We need 1,800 a year of the sliding jaw for a three-jaw gripper. Datums are the channel floor and the gripper's axis, with the jaws closed.

The channel is 21 mm wide and 18 mm deep. A steel plate closes it on top, with a 13.5 mm wide slot for the top fingers that runs outward from 16 mm off the axis. The finger face stands 41.2 mm from the axis and moves out 5 mm. Two more jaws close in at 120°.

A wedge drives the jaw by a T-rail that leans 30° inward as it rises. Its head is 13 mm wide and 3.46 mm thick, on a 5.5 mm web with 3.27 mm of room behind the head. The head's inner flank is 12 mm from the axis at height 8.9. The rail is 9.5 mm high, its top moves from 8.9 to 17.6, and its inner flank pulls with up to 1,015 N.

Front fingers: M5 screws at height 10.8 and 4 mm dowels at 3.4, both 12.8 mm apart. Top fingers: a 5 mm dowel 12.7 mm behind the face, with M4 screws 7.4 mm before and behind it. Expect chips and mist.

Sliding contact on every side but the finger face calls for a hard skin over a tough core, so I choose 16MnCr5: milled in four set-ups, case-hardened, ground on the working faces and nickel-plated.

The section is 20.93 x 17.94 mm, which leaves 0.07 mm sideways and 0.06 mm upward before plating. The inner end slopes at 30° and carries a 3.5 mm deep T-slot behind 3 mm lips. Slot and web opening are 0.6 mm wider than the rail on each side, so the 0.5 mm corners left by cutter and wheel touch nothing. About 60 mm² of flank then carries 1,015 N, or 17 MPa.

Three square noses would collide at the centre. I mitre each one, leaving 0.6 mm between neighbours when closed, so the top can reach in to 4 mm from the axis and keep the slot long. A V-shaped lead-in at the top helps the rail to enter. The dowel holes are ground after hardening.

The part in build123d (millimetres):

```python
"""Jaw. The origin is the middle of the finger face's lower edge; the jaw opens along +X."""

import math
from build123d import *

JAWS = 3
BODY_H = 49
EDGE_CHAMFER = 0.3
CHANNEL_W, CHANNEL_DEPTH = 21, 18
CHANNEL_Z = BODY_H - CHANNEL_DEPTH
NOTCH_TURN = 180 / JAWS
CORE = {3: 2.5, 4: 3.3, 5: 4.2, 6: 5}
DRILL_POINT = 140
REAM_STOCK, REAM_RUNOUT = 0.2, 1  # a reamed or ground hole is drilled so much smaller and deeper
MOUTH = 0.2  # chamfer of tapped and reamed holes
JAW_FACE = 41.2  # from the axis to the finger face
SIDE_PLAY, TOP_PLAY = 0.07, 0.06  # before coating, which leaves 0.04 and 0.05
JAW_W, JAW_H = CHANNEL_W - SIDE_PLAY, CHANNEL_DEPTH - TOP_PLAY
JAW_NOSE, MITRE_GAP = 4, 0.6  # from the axis to the nose; between neighbouring jaws
FINGER_PITCH = 12.8
FINGER_SCREW, FINGER_SCREW_Z = 5, 10.8  # for the fingers' ISO 4762 screws
FINGER_DOWEL, FINGER_DOWEL_Z = 4, 3.4  # H7 for ISO 8734 pins
FINGER_THREAD, FINGER_DRILL, FINGER_DOWEL_DEPTH = 8, 10.5, 6
TOP_DOWEL, TOP_DOWEL_BACK = 5, 12.7  # behind the finger face
TOP_SCREW, TOP_SCREW_PITCH = 4, 14.8  # one to each side of the dowel
TOP_THREAD, TOP_DRILL, TOP_DOWEL_DEPTH = 6, 8.2, 5
WEDGE_ANGLE, STROKE = 30, 8.7  # from the axis; of the piston
SLOPE = math.tan(math.radians(WEDGE_ANGLE))
END_GAP = 0.4  # over and under the wedge at the ends of its stroke
WEDGE_TOP = BODY_H - END_GAP - STROKE
HOOK_R = 12  # from the axis to the pulling flank, at the wedge's top
RAIL_W, WEB_W = 13, 5.5
TRACK_T, LIP_T = 3.5, 3  # the jaw's T-slot and its lips, square to the flanks
TRACK_R, TRACK_GAP = 0.5, 0.6  # the corners that cutter and grinding wheel leave; the room beside rail and web that clears them
TRACK_LEAD = 1.2  # depth of the lead-in at the T-slot's mouth
OUTWARD = (Align.MIN, Align.CENTER)
INWARD = (Align.MAX, Align.CENTER)


def polar(radius, angle):
    return radius * math.cos(math.radians(angle)), radius * math.sin(math.radians(angle))


TOP_SCREWS_AT = [(-TOP_DOWEL_BACK + side * TOP_SCREW_PITCH / 2, 0) for side in (-1, 1)]
JAW_HOOK = (HOOK_R - JAW_FACE, 0, WEDGE_TOP - CHANNEL_Z)  # a point of the pulling flank, in the jaw
LEAD_X = JAW_HOOK[0] - (JAW_H - TRACK_LEAD - JAW_HOOK[2]) * SLOPE + MOUTH  # the lead-in is a V, whose tip lies inside the T-slot
LEAD_TIP = TRACK_LEAD + MOUTH


def point_of(d):
    """The length of a drill's point."""
    return d / 2 / math.tan(math.radians(DRILL_POINT / 2))


def hole_tool(*steps, mouth=MOUTH):
    """A blind hole down from z = 0: steps of (diameter, depth), a chamfered mouth and the drill's point."""
    outline, top = [(0, 0), (steps[0][0] / 2 + mouth, 0)] if mouth else [(0, 0)], mouth
    for d, depth in steps:
        outline += [(d / 2, -top), (d / 2, -depth)]
        top = depth
    with BuildPart(mode=Mode.PRIVATE) as tool:
        with BuildSketch(Plane.XZ):
            Polygon(*outline, (0, -top - point_of(steps[-1][0])), align=None)
        revolve(axis=Axis.Z)
    return tool.part


def tapped(size, thread, drill):
    return hole_tool((size, thread), (CORE[size], drill))


def reamed(d, depth):
    return hole_tool((d, depth), (d - REAM_STOCK, depth + REAM_RUNOUT))


def track_plane(hook):
    """Square to a wedge track: x runs outward from the pulling flank, y across, z up the track."""
    out, up = polar(1, WEDGE_ANGLE)
    return Plane(origin=hook, x_dir=(out, 0, up), z_dir=(-up, 0, out))


def jaw_outline(stock=0):
    """The jaw from above. Its nose is mitred, so that the three jaws close in on the axis together."""
    half, flare = JAW_W / 2 + stock, math.tan(math.radians(NOTCH_TURN))
    apex = MITRE_GAP / 2 / math.sin(math.radians(NOTCH_TURN))
    side = [(stock, half), (apex + half / flare - JAW_FACE, half), (JAW_NOSE - JAW_FACE, (JAW_NOSE - apex) * flare)]
    return side + [(x, -y) for x, y in reversed(side)]


with BuildPart() as jaw:
    with BuildSketch():
        Polygon(*jaw_outline(), align=None)
    extrude(amount=JAW_H)
    chamfer(jaw.edges().filter_by(Axis.X), EDGE_CHAMFER)
    # The sloping inner end and its T-slot
    with BuildSketch(track_plane(JAW_HOOK)):
        with Locations((-LIP_T, 0)):
            Rectangle(JAW_H, 2 * JAW_W, align=INWARD)
        Rectangle(LIP_T, WEB_W + 2 * TRACK_GAP, align=INWARD)
        RectangleRounded(TRACK_T, RAIL_W + 2 * TRACK_GAP, TRACK_R, align=OUTWARD)
    extrude(amount=JAW_H, both=True, mode=Mode.SUBTRACT)
    # A lead-in for the rail at the top of the lips
    with BuildSketch(Plane.XY.offset(JAW_H)):
        with Locations((LEAD_X, 0)):
            SlotCenterToCenter(RAIL_W, 2 * LEAD_TIP, rotation=90)
    extrude(amount=-TRACK_LEAD - MOUTH / 2, taper=45, mode=Mode.SUBTRACT)
    # Finger face: two threads over two dowel holes
    with Locations(Plane.YZ):
        with Locations(*[(side * FINGER_PITCH / 2, FINGER_SCREW_Z) for side in (-1, 1)]):
            add(tapped(FINGER_SCREW, FINGER_THREAD, FINGER_DRILL), mode=Mode.SUBTRACT)
        with Locations(*[(side * FINGER_PITCH / 2, FINGER_DOWEL_Z) for side in (-1, 1)]):
            add(reamed(FINGER_DOWEL, FINGER_DOWEL_DEPTH), mode=Mode.SUBTRACT)
    # Top: a dowel hole between two threads
    with Locations(Plane.XY.offset(JAW_H)):
        with Locations(*TOP_SCREWS_AT):
            add(tapped(TOP_SCREW, TOP_THREAD, TOP_DRILL), mode=Mode.SUBTRACT)
        with Locations((-TOP_DOWEL_BACK, 0)):
            add(reamed(TOP_DOWEL, TOP_DOWEL_DEPTH), mode=Mode.SUBTRACT)

result = jaw.part
```
